On a wafer pod opener, one finger at each side of the port swings 90° over the pod's rim and keeps the pod down; 40 are needed a year. Measured from the port's surface and the axis of the finger's upright shaft, the rim's side is 15.5 mm away and its ledge 10 mm up. The pocket above the ledge reaches 22 mm from the axis and 25.4 mm to either side, and is open at the top. The shaft is 5.98 mm thick and ends 18.5 mm up; on the side away from the latched pod it has a notch, 3.4 mm high, centred 14.5 mm up, with its floor 2.5 mm from the axis. The finger must pass 0.5 mm above the ledge, clear the rim when parked, and run into the rim of a wrongly set pod, whose underside stands 16.3 mm up. An operator may pull the pod up with 80 N, all on one finger.

The finger has to reach over the ledge yet stay inside the pocket. Two 7 mm radii set 14 mm apart give a reach of 21 mm: 5.5 mm over the ledge and 1 mm short of the pocket's back. Parked, its flank is 8.5 mm from the rim.

It is 8 mm thick and fills the height from 10.5 to 18.5 mm, so it overlaps a wrongly set rim by 2.2 mm. With 80 N at 20 mm, the section beside the 6 mm bore (8 x 8 mm, 85 mm³) sees 19 MPa, which 6061-T6 carries easily.

An M3 thread runs in from the tail to the bore. Its set screw enters the shaft's notch, so a pull can't strip the finger off. A 1 mm chamfer round the underside leads it over the ledge. It is milled with that side up, and anodised because it rubs on the rim.

CAD program (FreeCAD, mm):

```python
"""Hold-down latch, as it holds the pod: x points at the pod, z up.

The origin lies on the shaft's axis at half the finger's thickness, 14.5 mm above the port's surface.
"""

import math

import FreeCAD as App
import Part
from FreeCAD import Vector

BACK = Vector(-1, 0, 0)


def polar(radius, angle):
    return Vector(radius * math.cos(math.radians(angle)), radius * math.sin(math.radians(angle)), 0)


HOLD_FINGER = 14
HOLD_FINGER_T = 8
HUB_R = 7
SHAFT_D = 6


def link_outline(a, radius_a, b, radius_b):
    """Two eyes and their common tangents."""
    heading = math.degrees(math.atan2(b.y - a.y, b.x - a.x))
    lean = math.degrees(math.acos((radius_a - radius_b) / (b - a).Length))
    touch = [eye + polar(radius, heading + s * lean) for eye, radius, s in ((a, radius_a, -1), (b, radius_b, -1), (b, radius_b, 1), (a, radius_a, 1))]
    return Part.Face(Part.Wire([
        Part.makeLine(touch[0], touch[1]),
        Part.Arc(touch[1], b + polar(radius_b, heading), touch[2]).toShape(),
        Part.makeLine(touch[2], touch[3]),
        Part.Arc(touch[3], a - polar(radius_a, heading), touch[0]).toShape(),
    ]))


def hub_bore(lever, d, radius=HUB_R):
    """A lever's bore, with the M3 thread of its set screw behind."""
    bore = Part.makeCylinder(d / 2, HOLD_FINGER_T + 2, Vector(0, 0, -HOLD_FINGER_T / 2 - 1))
    screw = Part.makeCylinder(1.5, radius + 1, Vector(0, 0, 0), BACK)
    return lever.cut(bore).cut(screw)


outline = link_outline(Vector(0, 0, 0), HUB_R, Vector(HOLD_FINGER, 0, 0), HUB_R)
finger = outline.translated(Vector(0, 0, -HOLD_FINGER_T / 2)).extrude(Vector(0, 0, HOLD_FINGER_T))
bottom = [e for e in finger.Edges if e.CenterOfMass.z < -HOLD_FINGER_T / 2 + 0.01]
finger = finger.makeChamfer(1, bottom)  # leads it over the ledge of the pod's rim
finger = hub_bore(finger, SHAFT_D)

result = finger
Part.show(result)
```
